Design the mount that carries a robot's hollow rubber hand, left or right, on its arm; heights are from the arm's flat 54 mm shoulder. A round-ended steel tongue, 13.7 × 11.7 × 49 mm with 3 mm edges, stands there, its rear face 1.5 mm palmward of the axis, and takes two M5 socket screws from the back at 14.5 and 41.5 mm, clamped at 4 N m through steel sleeves 7 mm across and 3 mm long. The hand's lip rests at 52 mm, its 50.2 mm bore has a 0.8 mm groove from 55.9 to 58.1 mm, and its hollow, 12 mm either side of the axis, allows 21.2/21.2, 20.7/21.1, 9/20.7, 3.7/20.5, 0.2/19.4, −0.8/17.4 and −0.8/12.7 mm toward palm/back at 63, 72, 104, 118, 131, 140 and 152 mm; the palm needs backing against 30 N at 115 mm, a fingertip at 225 mm may meet 100 N, and 1,200 mounts are used yearly.

The fingertip knock makes 22.5 N m at the shoulder, so this part is glass-filled nylon, PA6-GF30. At 1,200 a year it is injection-moulded, in a two-part mould with a slide from each end.

A 3 mm cross wall matches the sleeves, which press into 6.9 mm holes. The tongue lies on its palm side, in a socket 14 × 12 mm at the deep end. The screw heads sit in a 9 mm slot behind.

Above, a 50 mm spigot leaves 0.1 mm for adhesive, and its barb fills the hand's groove. Two ribs and a web rise to 152 mm to back the palm. At their foot the ribs are 42 mm deep and 3.1 mm thick, so the push gives 30 × 52 / 1,800 = 0.9 MPa. They are symmetric, to suit either hand.

Chambers cored from the end face leave walls of about 2 mm and more. Most slide-formed faces have 0.6° of draft; the tongue's seat has none. Two side flats, a dished lobe and an 8 mm middle hole complete it.

The part in CadQuery (millimetres):

```python
"""Cuff."""

import math
import cadquery as cq

LIP_Z = 52
CUFF_D, CUFF_CHAMFER = 54, 1
CUFF_FLATS, CUFF_FLATS_TOP = 49, 45.5  # across the flats on both sides, and their height
SLOT_Z = 28  # middle of both openings
CROSS_WALL = 3  # between the two openings
CROSS_PITCH = 13.5  # of the three holes in that wall
SCREW_Z = (SLOT_Z - CROSS_PITCH, SLOT_Z + CROSS_PITCH)  # the outer two take the arm's screws
TETHER_HOLE_D = 8
BACK_SLOT_W, BACK_SLOT_CHAMFER, BACK_SLOT_ROUND = 9, 5, 0.5
BACK_SLOT_L = 2 * CROSS_PITCH + BACK_SLOT_W  # its ends are centred on the outer holes, and take the screws' heads
PALM_SLOT_W, PALM_SLOT_L, PALM_SLOT_ROUND = 15, 45, 1.5
LOBE_D, LOBE_ANGLE = 26, 60  # the dish in the middle of the palm-side opening
WALL, INSIDE_R, LEAD_IN = 2.2, 1, 0.5
DRAFT = 0.6  # degrees, on the flats, in the openings and on most of what the two slides form
SOCKET_W, SOCKET_T, SOCKET_R, SOCKET_DEPTH = 14, 12, 2.5, 12  # the tongue's way from the end face into the palm-side opening, sized at the deep end
SLEEVE_D = 7
SLEEVE_GRIP = 0.1
CHAMBER_TOP, BACK_POCKET_DEPTH, PALM_POCKET_DEPTH = 50.2, 8.5, 5
VENT_X, VENT_D = 17, 3  # the hand breathes through each chamber's roof
SPIGOT_D, SPIGOT_TOP, SPIGOT_CHAMFER = 50, 63, 1
BARB_Z, BARB_H, BARB = 56, 2, 0.8  # its foot, its length, and how far it stands out
SHOULDER_DROP = 0.3  # of the shoulder on which the lip sits, toward its rim
FLOOR_Z = LIP_Z + 0.5  # inside the cup
SINK_Y, SINK_Z = ((-21, -10), (-6, -1)), 48  # two pockets in that floor leave one wall over the back slot
RIB_X, WEB_Y, FRAME_TIP_T = 10, -8, 1.2  # its walls thicken downward by their draft
FRAME = {SPIGOT_TOP: (-21, 21), 72: (-20.9, 20.5), 104: (-20.5, 8.8), 118: (-20.3, 3.5), 131: (-19.2, 0), 140: (-17.2, -1), 152: (-12.5, -1)}  # z: y of the ribs' edges
FRAME_TOP = max(FRAME)


def across_cuff(y, z=SLOT_Z):
    """A sketch plane across the cuff at y, facing out of the palm, with its x along the hand."""
    return cq.Plane(origin=(0, y, z), xDir=(0, 0, 1), normal=(0, 1, 0))


def barb_outline(gap=0):
    """The points (radius, z) of the spigot's barb, or of its groove so far from it: the catching face, the land and the lead-in"""
    r, foot = SPIGOT_D / 2 + gap, BARB_Z - gap
    return [(r, foot), (r + BARB, foot + BARB / 4), (r + BARB, foot + BARB_H / 3), (r, foot + BARB_H + 2 * gap)]


def lean(depth):
    """What the draft comes to over that depth."""
    return depth * math.tan(math.radians(DRAFT))


def rounded_rect(width, height, r, y, z=0):
    """A rectangle with rounded corners, centred at y, at that height"""
    return cq.Sketch().rect(width, height).vertices().fillet(r).moved(cq.Location((0, y, z)))


def back_opening(grow=0):
    """The back slot with its broad chamfer, or that with a wall round it."""
    throat = lean(CUFF_D / 2 - BACK_SLOT_CHAMFER - CROSS_WALL / 2)
    flare = BACK_SLOT_CHAMFER + 1
    outlines = [
        cq.Workplane(across_cuff(-y)).slot2D(BACK_SLOT_L + 2 * (more + grow), BACK_SLOT_W + 2 * (more + grow)).val()
        for y, more in ((CROSS_WALL / 2 - grow, 0), (CUFF_D / 2 - BACK_SLOT_CHAMFER + throat - grow / 2, throat), (CUFF_D / 2 + 1 - grow / 2, flare))
    ]
    return cq.Workplane(obj=cq.Solid.makeLoft(outlines, True))


def palm_opening(grow=0):
    """The palm-side opening without its lobe, or that with a wall round it."""
    outlines = [
        cq.Workplane(across_cuff(CROSS_WALL / 2 + depth))
        .slot2D(PALM_SLOT_L + 2 * (grow + lean(depth)), PALM_SLOT_W + 2 * (grow + lean(depth)))
        .val()
        for depth in (0, CUFF_D / 2)
    ]
    return cq.Workplane(obj=cq.Solid.makeLoft(outlines, True))


def chamber_section(z):
    """The chamber on the +x side at that height"""
    wall = WALL + lean(z)
    r, outer_x, palm_x, back_x = CUFF_D / 2 - wall, CUFF_FLATS / 2 - wall, PALM_SLOT_W / 2 + wall, BACK_SLOT_W / 2 + wall
    jog_y, chamfer_y = CROSS_WALL / 2 - wall, BACK_SLOT_CHAMFER - CUFF_D / 2 + wall / 2
    lobe_slope = math.tan(math.radians(LOBE_ANGLE / 2))
    lobe_y, run = CUFF_D / 2 - (LOBE_D - PALM_SLOT_W) / 2 / lobe_slope, CUFF_D / 4
    points = [
        (outer_x, chamfer_y - run), (outer_x, lobe_y + run), (palm_x + run * lobe_slope, lobe_y + run), (palm_x, lobe_y),
        (palm_x, jog_y), (back_x, jog_y - palm_x + back_x), (back_x, chamfer_y), (back_x + run, chamfer_y - run),
    ]
    return (
        cq.Sketch()
        .circle(r)
        .polygon(points + points[:1], mode="i")
        .vertices()
        .fillet(INSIDE_R)
        .moved(cq.Location((0, 0, z)))
    )


def end_pocket(low_y, high_y, width, depth, opening):
    """A pocket from the end face that leaves one wall under an opening"""
    return (
        cq.Workplane("XY")
        .placeSketch(rounded_rect(width, high_y - low_y, INSIDE_R, (low_y + high_y) / 2))
        .extrude(depth, taper=DRAFT)
        .cut(opening)
    )


def end_rooms():
    """All that is cored from the end face: the chambers with their vents, the stub's socket with its lead-in, and the pockets"""
    vent = (
        cq.Workplane("XY", origin=(VENT_X, 0, CHAMBER_TOP))
        .circle(VENT_D / 2)
        .extrude(FLOOR_Z - CHAMBER_TOP, taper=DRAFT)
    )
    chambers = (
        cq.Workplane("XY")
        .placeSketch(chamber_section(0), chamber_section(CHAMBER_TOP))
        .loft(ruled=True)
        .faces(">Z")
        .edges()
        .fillet(INSIDE_R / 2)
        .union(vent)
        .mirror("YZ", union=True)
    )

    # The socket widens toward the end face on three sides; the fourth is the stub's seat, flush with the cross wall and without draft
    sections = []
    for z, lead in ((0, LEAD_IN), (LEAD_IN, 0), (SOCKET_DEPTH, 0)):
        more = lean(SOCKET_DEPTH - z)
        sections.append(
            rounded_rect(
                SOCKET_W + 2 * (more + lead), SOCKET_T + more + 2 * lead, SOCKET_R + lead,
                (CROSS_WALL + SOCKET_T + more) / 2, z,
            )
        )
    socket = cq.Workplane("XY").placeSketch(*sections).loft(ruled=True)

    return (
        chambers.union(socket)
        .union(end_pocket(WALL - CUFF_D / 2 + LEAD_IN, -CROSS_WALL / 2, BACK_SLOT_W, BACK_POCKET_DEPTH, back_opening(WALL)))
        .union(end_pocket(CROSS_WALL / 2 + SOCKET_T + WALL, CUFF_D / 2 - WALL - CUFF_CHAMFER, SOCKET_W, PALM_POCKET_DEPTH, palm_opening(WALL)))
    )


def frame_t(z):
    """Thickness of the ribs and the web at that height"""
    return FRAME_TIP_T + 2 * lean(FRAME_TOP - z)


def frame_section(z):
    """Ribs and web at that height, before their edges are cut to the hand"""
    t = frame_t(z)
    inner_x, outer_x = RIB_X - t / 2, RIB_X + t / 2
    rib = [
        (inner_x, WEB_Y - t / 2), (inner_x, -CUFF_D / 2), (outer_x, -CUFF_D / 2),
        (outer_x, CUFF_D / 2), (inner_x, CUFF_D / 2), (inner_x, WEB_Y + t / 2),
    ]
    points = rib + [(-x, y) for x, y in reversed(rib)]
    return (
        cq.Sketch()
        .polygon(points + points[:1])
        .vertices("not(<Y or >Y)")
        .fillet(INSIDE_R)
        .moved(cq.Location((0, 0, z)))
    )


def frame():
    """The frame inside the palm"""
    walls = cq.Workplane("XY").placeSketch(frame_section(SPIGOT_TOP), frame_section(FRAME_TOP)).loft(ruled=True)
    palm_edge = [(palm, z) for z, (_, palm) in FRAME.items()]
    back_edge = [(back, z) for z, (back, _) in FRAME.items()]
    return (
        cq.Workplane("YZ")
        .polyline(palm_edge + back_edge[::-1])
        .close()
        .extrude(SPIGOT_D / 2, both=True)
        .intersect(walls)
    )


def cup_sections(z):
    """The rooms in the cup at that height: the one on the -x side, and those on the palm's and the back's side of the web"""
    t = frame_t(z)
    r = SPIGOT_D / 2 - WALL - lean(SPIGOT_TOP - z)
    away = (CUFF_D + t) / 2
    return [
        cq.Sketch()
        .circle(r)
        .push([middle])
        .rect(width, CUFF_D, mode="i")
        .reset()
        .vertices()
        .fillet(INSIDE_R)
        .moved(cq.Location((0, 0, z)))
        for middle, width in (
            ((-RIB_X - away, 0), CUFF_D),
            ((0, WEB_Y + away), 2 * RIB_X - t),
            ((0, WEB_Y - away), 2 * RIB_X - t),
        )
    ]


def cup_rooms():
    """The four rooms in the spigot's cup between the frame's feet, and the pockets in its floor"""
    side, palm, back = [
        cq.Workplane("XY").placeSketch(low, high).loft(ruled=True).faces("<Z").edges().fillet(INSIDE_R * 0.8)
        for low, high in zip(cup_sections(FLOOR_Z), cup_sections(SPIGOT_TOP))
    ]
    rooms = side.mirror("YZ", union=True).union(palm).union(back)
    for low, high in SINK_Y:
        sink = (
            cq.Workplane("XY")
            .placeSketch(rounded_rect(BACK_SLOT_W, high - low, 1.5 * INSIDE_R, (low + high) / 2, SINK_Z))
            .extrude(FLOOR_Z + INSIDE_R - SINK_Z, taper=-DRAFT)
            .faces("<Z")
            .edges()
            .fillet(INSIDE_R)
        )
        rooms = rooms.union(sink)
    return rooms


def rims(body):
    """The openings' rims in the cuff's round face, from the back to the palm"""
    round_face = max(body.faces().vals(), key=lambda f: f.Area())
    return sorted(round_face.innerWires(), key=lambda w: w.Center().y)


def make_cuff():
    """Goes on the arm's wrist stub, and is the same for both hands."""
    lobe_h = (LOBE_D - PALM_SLOT_W + 2) / 2 / math.tan(math.radians(LOBE_ANGLE / 2))

    # Body and spigot; the shoulder under the lip slopes for draft
    r = SPIGOT_D / 2
    cuff = (
        cq.Workplane("XZ")
        .polyline([
            (0, 0), (CUFF_D / 2, 0), (CUFF_D / 2, LIP_Z - SHOULDER_DROP), (r, LIP_Z), *barb_outline(),
            (r, SPIGOT_TOP - 2 * SPIGOT_CHAMFER), (r - SPIGOT_CHAMFER, SPIGOT_TOP), (0, SPIGOT_TOP),
        ])
        .close()
        .revolve(360, (0, 0, 0), (0, 1, 0))
    )

    # The flats, drafted both ways from the parting
    more = 2 * lean(CUFF_D / 2)
    flat = (
        cq.Workplane("XZ", origin=(CUFF_FLATS, CUFF_D / 2, 0))
        .rect(CUFF_FLATS + more, 2 * CUFF_FLATS_TOP + more)
        .workplane(offset=CUFF_D / 2)
        .rect(CUFF_FLATS, 2 * CUFF_FLATS_TOP)
        .workplane(offset=CUFF_D / 2)
        .rect(CUFF_FLATS + more, 2 * CUFF_FLATS_TOP + more)
        .loft(ruled=True)
    )
    cuff = cuff.cut(flat).cut(flat.mirror("YZ")).faces("<Z").edges().chamfer(CUFF_CHAMFER)

    # Palm-side opening, with its dished lobe and rounded rim
    lobe = cq.Solid.makeCone(
        PALM_SLOT_W / 2 - 1, LOBE_D / 2, lobe_h,
        pnt=cq.Vector(0, CUFF_D / 2 - lobe_h, SLOT_Z), dir=cq.Vector(0, 1, 0),
    )
    cuff = cuff.cut(palm_opening()).cut(cq.Workplane(obj=lobe))
    cuff = cuff.newObject(rims(cuff)[-1].Edges()).fillet(PALM_SLOT_ROUND)

    # Back slot with its broad chamfer and blended rim
    cuff = cuff.cut(back_opening())
    cuff = cuff.newObject(rims(cuff)[0].Edges()).fillet(BACK_SLOT_ROUND)

    # Three holes in the wall between them: two for the sleeves, one for a tether
    cross_wall = cq.Workplane(across_cuff(CROSS_WALL / 2))
    cuff = (
        cuff.copyWorkplane(cross_wall)
        .pushPoints([(z - SLOT_Z, 0) for z in SCREW_Z])
        .hole(SLEEVE_D - SLEEVE_GRIP, CROSS_WALL)
        .copyWorkplane(cross_wall)
        .pushPoints([(0, 0)])
        .hole(TETHER_HOLE_D, CROSS_WALL)
    )

    # Toward the arm
    cuff = cuff.cut(end_rooms())

    # Toward the hand: the cup, and the frame that stands in it
    return cuff.cut(cup_rooms()).union(frame())


result = make_cuff()
```
